Design the shaft of a grapple's vane rotator. It turns the grapple with up to 1,420 N m, carries no weight, and passes two oil lines at 250 bar. Heights are from the grapple's seat.
- Drive: a 46 mm hexagon socket, from -19 to 4.
- Motor: a cam 40 deep from 102 up, least radius 59. Eight vanes 7.96 thick and 20 high follow it, their heels between radii 39 and 50. Each has three springs 4.5 across, 12 apart, 19.5 long when pressed and seated 8 deep in the vane. The plates at both ends of the rotor are recessed round the shaft, 62 across and at least 1.5 deep.
- Fixed bores of 55 on both sides of the motor, with a bush from 70 to 100 and rotary seals, 53.55 inside when free and in grooves 4.2 wide, at 64, 155.5, 164.5, 183.5 and 200.5. The seals pass over the shaft at assembly.
- Fixed oil galleries 7 wide, at 173.5 and 192. The bore's roof is at 207; leakage there must drain downward.
- Below -22: a hose block with ports 14 either side of the axis and two M8 screws 15 either side, square to them. A 6 mm hole on its axis lets leakage out.
- 200 a year.

Torque, sliding vanes and seals ask for a tough core with hard journals, so I turn 42CrMo4 in one piece, induction harden the journals and grind them with the rotor. Both journals are 54.95, so oil pressure gives no end thrust. No wheel can grind a sharp corner at the rotor's faces, and cracks can start there, so both corners have a radius of 1. The plates' recesses, at least 1.5 deep, leave room for it.

The rotor is 117.6 across, clearing the cam by 0.2, and 39.97 long for 0.03 end play. Its eight slots are 8 wide and end at radius 37.5, which leaves oil under a pressed-in vane. Pockets 10 deep guide the springs.

The hexagon is 45.7 across flats, so it floats in its socket. Torsion there is 16 x 1,420 / (pi x 0.0457^3) = 76 MPa for a solid bar; the bores and tapped holes raise it.

Two 10.5 mm bores run the full length, plugged at the top, and an 8 mm cross hole joins each to its gallery. A central 10 mm hole drains the roof. Cones on both journals lead the seals on without cutting them. Shallow ramps do the same beside the shaft's galleries. Ramps 1.5 long would go down only to 53.86, so a free seal of 53.55 would catch the edge by 0.15, and in a gallery 7 wide, like the fixed ones, each 8 mm cross hole would bite 0.5 into the ramps on either side. So the shaft's galleries are 8.2 wide, which holds the cross holes, and their ramps are 2.1 long. The ramps go down to 53.42, which a free seal clears by 0.06 all round, and end 6.2 from the gallery's middle, short of the nearest seal groove at 6.4.

CAD program (FreeCAD, mm):

```python
"""Rotor shaft."""

from math import cos, pi, radians, sin, tan

import FreeCAD as App
import Part
from FreeCAD import Vector

EDGE = 1                             # lead-in chamfers
BLOCK_SCREW_X = 15
BLOCK_TAP_L = 15
CLOCK = 17                           # turns the vane slots against the hexagon, to suit the cam as drawn
BASE_WELL_Z = 4
HEX_AF, HEX_PLAY, HEX_STUB_D = 46, 0.3, 53   # drive of the base flange; it floats, so the grapple's weight stays off the shaft
MOTOR_TOP = 142
CAM_MINOR = 59
CAM_DEPTH = 40
END_PLAY, ROTOR_PLAY = 0.03, 0.4     # pocket, cam ring, rotor and vanes are ground as a set; the vanes seal on the lands, the rotor clears them
OIL_D = 8
JOURNAL_BORE = 55
JOURNAL_D = 54.95
SHAFT_FOOT = -22
SHAFT_TOP = 206
SEAL_LEAD_IN = 3
SEAL_RAMP = 20
GALLERY_Z = (192, 173.5)
GALLERY_W = 8.2                      # wider than the cross holes, so that they leave the ramps whole
GALLERY_D = 46
GALLERY_EASE = 2.1                   # the ramps go down past a free seal, and end short of the seal grooves
CORNER_R = 1                         # where the journals meet the rotor; the plates are recessed there
SHAFT_BORE_D, SHAFT_BORE_Y, SHAFT_PLUG_L, SHAFT_PLUG_PITCH, DRAIN_D = 10.5, 14, 10, 1.5, 10
VANES = 8
VANE_SLOT = 8
SLOT_ROOT = 37.5
SPRING_PITCH = 12
POCKET_D = 5
SPRING_SEAT = 10
TAP_DRILL = {5: 4.2, 6: 5, 8: 7, 10: 8.5, 12: 10.2, 16: 14}
ORIGIN, UP, DOWN = Vector(0, 0, 0), Vector(0, 0, 1), Vector(0, 0, -1)


def half_section(points):
    """The (radius, z) outline of a turned piece."""
    corners = [Vector(r, 0, z) for r, z in points]
    return Part.Face(Part.makePolygon(corners + corners[:1]))


def hole(at, direction, *steps):
    """The cylinders of a stepped hole from a point: (diameter, depth) of each step, widest first."""
    cylinders, top = [], 0
    for d, depth in steps:
        cylinders.append(Part.makeCylinder(d / 2, depth - top, at + direction * top, direction))
        top = depth
    return cylinders


def tapped(at, direction, d, thread, drilled):
    return hole(at, direction, (d, thread), (TAP_DRILL[d], drilled))


CAM_FLOOR = MOTOR_TOP - CAM_DEPTH
VANE_PITCH = 360 / VANES   # each dwell, ramp and land of the cam is one pitch long
VANE_Z, VANE_W = CAM_FLOOR + CAM_DEPTH / 2, CAM_DEPTH - END_PLAY
VANE_ANGLES = [VANE_PITCH * (k + 0.5) for k in range(VANES)]
SPRING_ROWS = (-SPRING_PITCH, 0, SPRING_PITCH)
ROTOR_D, ROTOR_FOOT, ROTOR_TOP = 2 * CAM_MINOR - ROTOR_PLAY, VANE_Z - VANE_W / 2, VANE_Z + VANE_W / 2
HEX_TOP, SHAFT_PLUG_TAP_L = BASE_WELL_Z + EDGE, SHAFT_PLUG_L + 2 * SHAFT_PLUG_PITCH
SHAFT_BORES, BLOCK_SCREWS = [(0, -SHAFT_BORE_Y), (0, SHAFT_BORE_Y)], [(-BLOCK_SCREW_X, 0), (BLOCK_SCREW_X, 0)]
TAP_RUN_OUT = 3


def gallery_ease(z):
    """A gallery of the shaft, between the shallow ramps that lead a seal over it."""
    slope = tan(radians(SEAL_RAMP))
    r, half = JOURNAL_D / 2, GALLERY_W / 2
    floor = r - GALLERY_EASE * slope
    return [(r, z - half - GALLERY_EASE), (floor, z - half), (GALLERY_D / 2, z - half),
            (GALLERY_D / 2, z + half), (floor, z + half), (r, z + half + GALLERY_EASE)]


def shaft_profile():
    """A shallow cone leads each journal into its seals."""
    r, stub = JOURNAL_D / 2, HEX_STUB_D / 2
    points = [(0, SHAFT_FOOT), (stub - EDGE, SHAFT_FOOT), (stub, SHAFT_FOOT + EDGE), (stub, HEX_TOP),
              (r, HEX_TOP + SEAL_LEAD_IN), (r, ROTOR_FOOT),
              (ROTOR_D / 2, ROTOR_FOOT), (ROTOR_D / 2, ROTOR_TOP), (r, ROTOR_TOP)]
    for z in sorted(GALLERY_Z):
        points += gallery_ease(z)
    return points + [(r, SHAFT_TOP - SEAL_LEAD_IN), (stub, SHAFT_TOP), (0, SHAFT_TOP)]


shaft = half_section(shaft_profile()).revolve(ORIGIN, UP, 360)
corners = [e for e in shaft.Edges
           if abs(e.Length - pi * JOURNAL_D) < 1e-3
           and min(abs(e.CenterOfMass.z - z) for z in (ROTOR_FOOT, ROTOR_TOP)) < 1e-3]
shaft = shaft.makeFillet(CORNER_R, corners)
shaft.rotate(ORIGIN, UP, CLOCK + VANE_ANGLES[0])   # the seam of the turned faces lies in a vane slot

hex_r = (HEX_AF - HEX_PLAY) / 2 / cos(radians(30))
hex_points = [Vector(hex_r * cos(radians(60 * k)), hex_r * sin(radians(60 * k)), SHAFT_FOOT) for k in range(6)]
hexagon = Part.Face(Part.makePolygon(hex_points + hex_points[:1])).extrude(UP * (HEX_TOP - SHAFT_FOOT))
around = Part.makeCylinder(JOURNAL_BORE, HEX_TOP - SHAFT_FOOT, Vector(0, 0, SHAFT_FOOT))
shaft = shaft.cut(around.cut(hexagon))

slots, pockets = [], []
for a in VANE_ANGLES:
    slot = Part.makeBox(CAM_MINOR, VANE_SLOT, CAM_DEPTH, Vector(SLOT_ROOT, -VANE_SLOT / 2, CAM_FLOOR))
    slots.append(slot.rotated(ORIGIN, UP, CLOCK + a))
    for row in SPRING_ROWS:
        pocket = Part.makeCylinder(POCKET_D / 2, SPRING_SEAT, Vector(SLOT_ROOT - SPRING_SEAT, 0, VANE_Z + row), Vector(1, 0, 0))
        pockets.append(pocket.rotated(ORIGIN, UP, CLOCK + a))
shaft = shaft.cut(slots).cut(pockets)

bores = []
for x, y in SHAFT_BORES:
    bores += hole(Vector(x, y, SHAFT_TOP), DOWN, (12, SHAFT_PLUG_TAP_L), (SHAFT_BORE_D, SHAFT_TOP - SHAFT_FOOT))
bores += hole(Vector(0, 0, SHAFT_TOP), DOWN, (DRAIN_D, SHAFT_TOP - SHAFT_FOOT))   # drains the room over the shaft into the housing
for x, y in BLOCK_SCREWS:
    bores += tapped(Vector(x, y, SHAFT_FOOT), UP, 8, BLOCK_TAP_L, BLOCK_TAP_L + TAP_RUN_OUT)
shaft = shaft.cut(bores)

cross_holes = []
for side, z in zip((-1, 1), GALLERY_Z):
    cross_holes += hole(Vector(0, side * JOURNAL_BORE / 2, z), Vector(0, -side, 0), (OIL_D, JOURNAL_BORE / 2 - SHAFT_BORE_Y))
shaft = shaft.cut(cross_holes)

result = shaft.removeSplitter()
Part.show(result)
```
